- Turns with an isolator's knob, winds its drive spring and releases the latch. 40,000 a year, two per inverter.
- Datum: shaft axis, heights from the cam's underside, mm. The spring's pick-up point swings from 135° to 225°.
- Shaft: 5.54 square, pressed in. Its flats face 0° and 90° while the pick-up point stands at 135°.
- Housing blocks to stop against: faces at 113° and 247°, from radius 17 outward.
- Two pawls, tips at 90° and 270°, rest at radius 13. They are flat underneath and swing on pins that stand 16 from the axis toward 0° and 15 toward 90° or 270°. Near the end of each turn one must be lifted clear of a latch wheel's rim of radius 16.
- Latch wheel: underside at height 18. Its sleeve, bore 12, hangs down to height 3.4 and needs a bearing.
- Spring: coil 23.1 outside; two legs 5 apart, at heights 4.5 and 16.5. The wheel's own pick-up starts at radius 17. Two lugs of the wheel, 111° to either side of it and between radius 12.5 and 15.5, stop a leg if a contact has welded.
- Loads: hand 5 N m on the stops, or through the spring's lower leg if a contact has welded; spring 1.2 N m.
- Greased, dry room.

Everything here is an outline raised to one of two heights, which suits pressing from iron powder on a square core rod. The square is 5.53 with relieved corners. An even 5.5 would be too tight for the shaft's 5.54: taken as a round ring, 5.5 in 11.9, the hub would carry about 670 MPa, and sintered steel breaks at some 400 to 600. At 5.53 the 0.01 that is left gives about 170 MPa and still takes up the play; the square itself does the driving.

The disc is 3.2 thick. Its lobe has radius 16.5. A lifted pawl lies aslant on the end of it, 16.3 from the axis at the nearest, and clears the wheel's rim by 0.3. The lobe spans 90°, the same as the turn, so one end of it stands under a pawl at each end position. Rounded ramps of radius 10 do the lifting.

An ear 44° wide reaches radius 20. Between block faces 134° apart it leaves 90° of turn. At 5 N m it presses with about 270 N on 3 x 3.2, or 28 MPa.

The hub is 11.9 across and 17.8 high: a journal for the wheel's sleeve, with 0.2 of end play. A dog 5 wide stands between radius 13.5 and 16.5, outside the coil and inside the wheel's pick-up. The upper leg loads it with 80 N at 13.3 above the disc, which gives 85 MPa at its foot. A weld's 345 N come low, 1.3 above the disc: about 35 MPa.

The model, in build123d:

```python
"""Switch cam. Turns with the knob: its dog winds the drive spring, and near each end of the turn its lobe lifts a pawl.

Drawn with the dog at 0°; in the isolator it swings from 135° to 225°.
"""

import math
from build123d import *

SIDES = (-1, 1)
CUT = Mode.SUBTRACT
KEEP = Mode.INTERSECT


def grid(xs, ys):
    return [(x, y) for y in ys for x in xs]


def row(middle, pitch, count):
    return [middle + pitch * (k - (count - 1) / 2) for k in range(count)]


def corners(width, height, middle=(0, 0)):
    return grid(row(middle[0], width, 2), row(middle[1], height, 2))


def turned(x, y, angle):
    c, s = math.cos(math.radians(angle)), math.sin(math.radians(angle))
    return x * c - y * s, x * s + y * c


TIGHT_R = 0.5
SWITCH_TURN = 90
MECHANISM_H = 25
SHAFT_PLAY = 0.1
SQUARE = 5.53  # the shaft's 5.54 is pressed in; a hole of 5.5 would burst the hub
CAM_Z = 3.6
DISC_T = 3.2
END_PLAY = 0.2
WHEEL_Z = MECHANISM_H - END_PLAY - DISC_T
CAM_H = WHEEL_Z - END_PLAY - CAM_Z
NOTCH_R = 13
LOBE_R = 16.5
RAMP_R = 10
EAR_R = 20
DOG_ANGLE = 135
DOG_W = 5
DOG_L = 3
CAM_EAR = 44
JOURNAL_D = 12


def rectangles(width, height, radius=0, spots=((0, 0),), on=Plane.XY):
    with BuildSketch(on) as sketch:
        with Locations(*spots):
            if radius:
                RectangleRounded(width, height, radius)
            else:
                Rectangle(width, height)
    return sketch.sketch


def circles(diameter, spots=((0, 0),), on=Plane.XY):
    with BuildSketch(on) as sketch:
        with Locations(*spots):
            Circle(diameter / 2)
    return sketch.sketch


def sector(radii, start, arc, on=Plane.XY):
    with BuildSketch(on) as sketch:
        Circle(radii[1])
        Circle(radii[0], mode=CUT)
        Polygon((0, 0), *[turned(2 * radii[1], 0, start + arc * k / 2) for k in range(3)], align=None, mode=KEEP)
    return sketch.sketch


def square_hole():
    """With relieved corners."""
    with BuildSketch(Plane.XY.rotated((0, 0, -DOG_ANGLE))) as sketch:
        Rectangle(SQUARE, SQUARE)
        add(circles(1.2, corners(SQUARE - 0.7, SQUARE - 0.7)))
    return sketch.sketch


def ear(arc, reach):
    return sector((NOTCH_R - 1, reach), -arc / 2, arc)


def dog(reach, on=Plane.XY):
    return rectangles(DOG_L, DOG_W, TIGHT_R, [(reach - DOG_L / 2, 0)], on)


def cam_outline():
    with BuildSketch() as sketch:
        Circle(NOTCH_R)
        add(circles(2 * RAMP_R, [turned(LOBE_R - RAMP_R, 0, side * SWITCH_TURN / 2) for side in SIDES]))
        add([sector((NOTCH_R - 1, LOBE_R), -SWITCH_TURN / 2, SWITCH_TURN), ear(CAM_EAR, EAR_R)])
    return sketch.sketch


with BuildPart() as cam:
    extrude(cam_outline(), DISC_T)
    extrude(circles(JOURNAL_D - SHAFT_PLAY), CAM_H)
    extrude(dog(LOBE_R), CAM_H)
    extrude(square_hole(), CAM_H, mode=CUT)

result = cam.part
```
